- Closes the rear of a servo motor's housing; carries the rear bearing and the encoder. Datum: the joint with the housing, rearwards positive.
- Housing: 97.6 mm square, bore 89 mm, watertight joint. Each corner is cut back to 31 mm from both axes, so that a mounting bolt can be reached from behind. M3 threads at (24.5, 42.5) and (−24.5, −42.5), a 3 mm dowel hole at (24.5, −42.5). The M3 screws are self-sealing, with button heads 1.65 mm high, and carry the earth to the housing.
- Bearing: 17 × 40 × 12, from −10.2 to 1.8 mm, free to slide against a wave spring 2 mm high, but not to creep round. 186 N radial.
- Live wiring board: 82 mm outside, 53 mm bore, from −6.9 to −5.3 mm. Its live coil ends, in 2.1 mm holes at 37.1 mm radius, stand up to −4.6 mm. Its 23.6 × 8 mm socket passes through at (0, −32).
- A sensor lead passes at 31 mm radius, 315 degrees, in a grommet for an 8 mm hole in a 4 mm wall.
- Encoder: seat at 11 mm, M3 screws at (±25, 0). Earth lug: M4, same height, 32 mm radius, 230 degrees.
- Cover: 86 mm bore, gasket face at 4 mm, M4 screws passing at (±45, ±26).
- 10,000 a year.

Posts, windows and a hub on one thin plate call for a die casting, in A380. I turn it from both sides, so bearing seat, spigot and cover pilot run true.

The plate is 4 mm thick. The 48 mm hub reaches forward through the board's bore and leaves 4 mm round the 40.02 mm seat. A groove in the seat takes an O-ring that grips the sliding ring. A lip with a 26 mm hole backs the spring.

The 89 mm spigot has its own O-ring groove, and its inside is cut back to 41.7 mm radius to stay clear of the board. A pilot 3.2 mm high centres the cover. The M3 heads sink 2 mm, below the gasket, so the shield stays put with the cover off.

Encoder posts and earth boss stand to 11 mm. The socket's window has 0.7 mm of play all round.

CAD program (FreeCAD, mm):

```python
"""End shield."""

import FreeCAD as App
import Part
from FreeCAD import Vector
from math import cos, pi, radians, sin, tan

FLANGE_T = 10.2
SCREW_OUT, SCREW_ALONG = 45, 26  # the body screws, from the axis and along a side
DRAFT_IN = 3
LEAD_IN = 0.5
SPIGOT_PLAY = 0.04
M3_CLEAR, M4_CLEAR = 3.4, 4.5
TAP_DRILL, RUN_OUT = {3: 2.5, 4: 3.3, 6: 5}, {3: 1.5, 4: 2.1, 6: 3}  # a blind hole is drilled three pitches past its thread
GROOVE_W = 2.1
GROOVE_H = 1.15
GROOVE_LAND = 1.5
REAR_OD, REAR_W = 40, 12  # ISO 15 size 6203
REAR_BEARING_Z = 120
SEAT_PLAY = 0.02
CREEP_GROOVE_H = 1.3  # for the O-ring that keeps the sliding ring from turning
SPRING_H = 2
SPIGOT_H = 5
BODY_SQ, HOUSING_L = 97.6, 120
HALF = BODY_SQ / 2
CHANNEL, CHANNEL_R, SHOULDER_R, RIB_EDGE_R = 31, 7, 4.5, 1.5
SHIELD_Z = FLANGE_T + HOUSING_L
STATOR_OD = 89
SENSOR_R = 31
SENSOR_ANGLE = 315
SOCKET_Y = -32
SOCKET_W = 23.6
SOCKET_T = 8
SHIELD_T, SHIELD_DRAFT = 4, 2
SHIELD_RIM_R = STATOR_OD / 2 - 2.8  # inside the spigot, over 3 mm from the board's live pads
REAR_HUB_D, REAR_HUB_START, REAR_HUB_END, REAR_HUB_HOLE = 48, -10.7, 7.3, 26
REAR_SEAT_END = REAR_BEARING_Z - SHIELD_Z + REAR_W + SPRING_H
CREEP_RING_Z = REAR_BEARING_Z - SHIELD_Z + REAR_W / 2
COVER_PILOT_D, COVER_PILOT_H, COVER_PILOT_WALL = 86, 3.2, 2.2
SHIELD_SCREW_X = 24.5
SHIELD_SCREW_Y = 42.5
SHIELD_SINK_D, SHIELD_SINK_H = 6.2, 2
DOWEL_D = 3
DOWEL_GRIP = 0.02
WINDOW_PLAY = 0.7  # round the power socket
GROMMET_SEAT = 8
POST_R, POST_D, POST_TOP, POST_THREAD_L = 25, 7.5, 11, 6.5
EARTH_R, EARTH_ANGLE, EARTH_D = 32, 230, 9
CORNER_SCREWS = [(i * SCREW_OUT, j * SCREW_ALONG) for i in (1, -1) for j in (1, -1)]
POSTS = [(POST_R, 0), (-POST_R, 0)]
SHIELD_SCREWS, DOWEL = [(SHIELD_SCREW_X, SHIELD_SCREW_Y), (-SHIELD_SCREW_X, -SHIELD_SCREW_Y)], (SHIELD_SCREW_X, -SHIELD_SCREW_Y)


def polar(radius, angle):
    return radius * cos(radians(angle)), radius * sin(radians(angle))


def slope(angle, run):
    return run * tan(radians(angle))


def outline(corners, z=0):
    """A closed wire at height z through corners, each (u, v) or (u, v, radius)."""
    edges, spans = [], []
    for k, (u, v, *radius) in enumerate(corners):
        here = Vector(u, v, z)
        back, ahead = ((Vector(c[0], c[1], z) - here).normalize() for c in (corners[k - 1], corners[(k + 1) % len(corners)]))
        half = back.getAngle(ahead) / 2
        cut = radius[0] / tan(half) if radius else 0
        middle = here + (back + ahead).normalize() * (cut * tan(pi / 4 - half / 2)) if cut else None
        spans.append((here + back * cut, middle, here + ahead * cut))
    for (_, _, last), (start, middle, end) in zip(spans[-1:] + spans, spans):
        edges.append(Part.LineSegment(last, start).toShape())
        if middle is not None:
            edges.append(Part.Arc(start, middle, end).toShape())
    return Part.Wire(edges)


def turned(corners):
    """A solid of revolution about z, from (r, z) corners."""
    section = Part.Face(outline(corners).rotated(Vector(0, 0, 0), Vector(1, 0, 0), 90))
    return section.revolve(Vector(0, 0, 0), Vector(0, 0, 1), 360)


def all_round(quarter):
    """The whole outline from the corners of its first quarter, which run from +y to +x."""
    half = quarter + [(x, -y, r) for x, y, r in reversed(quarter)]
    return half + [(-x, y, r) for x, y, r in reversed(half)]


def tapped(d, length):
    """A blind tapped hole below z = 0, to be taken away."""
    core, depth = TAP_DRILL[d] / 2, length + RUN_OUT[d]
    return turned([(0, 0), (d / 2, 0), (d / 2, -length), (core, -length), (core, -depth), (0, -depth - slope(20, core))])


def spigot_side(d, root, way):
    """(r, z) corners up a spigot from its root: the O-ring's groove, then a lead-in."""
    r, tip = (d - SPIGOT_PLAY) / 2, root + way * SPIGOT_H
    near, far = root + way * GROOVE_LAND, root + way * (GROOVE_LAND + GROOVE_W)
    floor = d / 2 - GROOVE_H
    return [(r, root), (r, near), (floor, near), (floor, far), (r, far), (r, tip - way * LEAD_IN), (r - LEAD_IN, tip)]


def body_corners(inset=0):
    """The first quarter of the body's outline with its corner channel, in which a mounting bolt is reached."""
    side, wall = HALF - inset, CHANNEL - inset
    return [(wall, side, SHOULDER_R - inset), (wall, wall, CHANNEL_R + inset), (side, wall, RIB_EDGE_R - inset)]


def shield_windows():
    """The window for the power socket and the hole for the sensor's lead; both widen toward the rear."""
    bottom, top = -1, SHIELD_T + 1
    wires = []
    for z in (bottom, top):
        x = SOCKET_W / 2 + WINDOW_PLAY + slope(DRAFT_IN, z)
        y = SOCKET_T / 2 + WINDOW_PLAY + slope(DRAFT_IN, z)
        r = 1.5 + slope(DRAFT_IN, z - bottom)
        wires.append(outline([(x, SOCKET_Y + y, r), (-x, SOCKET_Y + y, r), (-x, SOCKET_Y - y, r), (x, SOCKET_Y - y, r)], z))
    socket = Part.makeLoft(wires, True, True)
    lead = Part.makeCone(GROMMET_SEAT / 2 + slope(DRAFT_IN, bottom), GROMMET_SEAT / 2 + slope(DRAFT_IN, top), top - bottom,
                         Vector(*polar(SENSOR_R, SENSOR_ANGLE), bottom))
    return [socket, lead]


def shield_plate():
    inset = slope(SHIELD_DRAFT, SHIELD_T)
    return Part.makeLoft([outline(all_round(body_corners())), outline(all_round(body_corners(inset)), SHIELD_T)], True, True)


def shield_section():
    """(r, z) corners of the end shield's cast faces inside the spigot and inside the pilot."""
    hub, rim, lip = REAR_HUB_D / 2, SHIELD_RIM_R, COVER_PILOT_D / 2 - COVER_PILOT_WALL
    front = [(0, REAR_HUB_START), (hub, REAR_HUB_START), (hub + slope(DRAFT_IN, -REAR_HUB_START), 0, 1.5),
             (rim - slope(DRAFT_IN, SPIGOT_H), 0, 1), (rim, -SPIGOT_H)]
    rear = [(lip, SHIELD_T + COVER_PILOT_H), (lip - slope(DRAFT_IN, COVER_PILOT_H), SHIELD_T, 1),
            (hub + slope(DRAFT_IN, REAR_HUB_END - SHIELD_T), SHIELD_T, 1.5), (hub, REAR_HUB_END, 1), (0, REAR_HUB_END)]
    return front, rear


def shield_bore():
    r = (REAR_OD + SEAT_PLAY) / 2
    return [(r + LEAD_IN, REAR_HUB_START), (r, REAR_HUB_START + LEAD_IN), (r, REAR_SEAT_END), (REAR_HUB_HOLE / 2, REAR_SEAT_END), (REAR_HUB_HOLE / 2, REAR_HUB_END)]


def shield_posts():
    """The encoder's two posts and the earth boss."""
    height = POST_TOP - 1
    posts = []
    for places, d in ((POSTS, POST_D), ([polar(EARTH_R, EARTH_ANGLE)], EARTH_D)):
        for x, y in places:
            posts.append(Part.makeCone(d / 2 + slope(DRAFT_IN, height), d / 2, height, Vector(x, y, 1)))
    return posts


front, rear = shield_section()
pilot, top, post_hole = (COVER_PILOT_D - SPIGOT_PLAY) / 2, SHIELD_T + COVER_PILOT_H, tapped(3, POST_THREAD_L)
shield = shield_plate()
core = turned([*front, *reversed(spigot_side(STATOR_OD, 0, -1)), (pilot, SHIELD_T), (pilot, top - LEAD_IN), (pilot - LEAD_IN, top), *rear])
shield = shield.fuse([core, *shield_posts()]).removeSplitter()

shield = shield.cut(turned([(0, REAR_HUB_START), *shield_bore(), (0, REAR_HUB_END)]))
shield = shield.cut(Part.makeCylinder(REAR_OD / 2 + CREEP_GROOVE_H, GROOVE_W, Vector(0, 0, CREEP_RING_Z - GROOVE_W / 2)))

holes = shield_windows()
for x, y in CORNER_SCREWS:
    holes.append(Part.makeCylinder(M4_CLEAR / 2, SHIELD_T + 2, Vector(x, y, -1)))
for x, y in SHIELD_SCREWS:
    holes.append(Part.makeCylinder(M3_CLEAR / 2, SHIELD_T + 2, Vector(x, y, -1)))
    holes.append(Part.makeCylinder(SHIELD_SINK_D / 2, SHIELD_SINK_H + 1, Vector(x, y, SHIELD_T - SHIELD_SINK_H)))
holes.append(Part.makeCylinder((DOWEL_D - DOWEL_GRIP) / 2, SHIELD_T + 2, Vector(*DOWEL, -1)))
for x, y in POSTS:
    holes.append(post_hole.translated(Vector(x, y, POST_TOP)))
holes.append(Part.makeCylinder(2, POST_TOP + 2, Vector(*polar(EARTH_R, EARTH_ANGLE), -1)))

result = shield.cut(holes).removeSplitter()
Part.show(result)
```
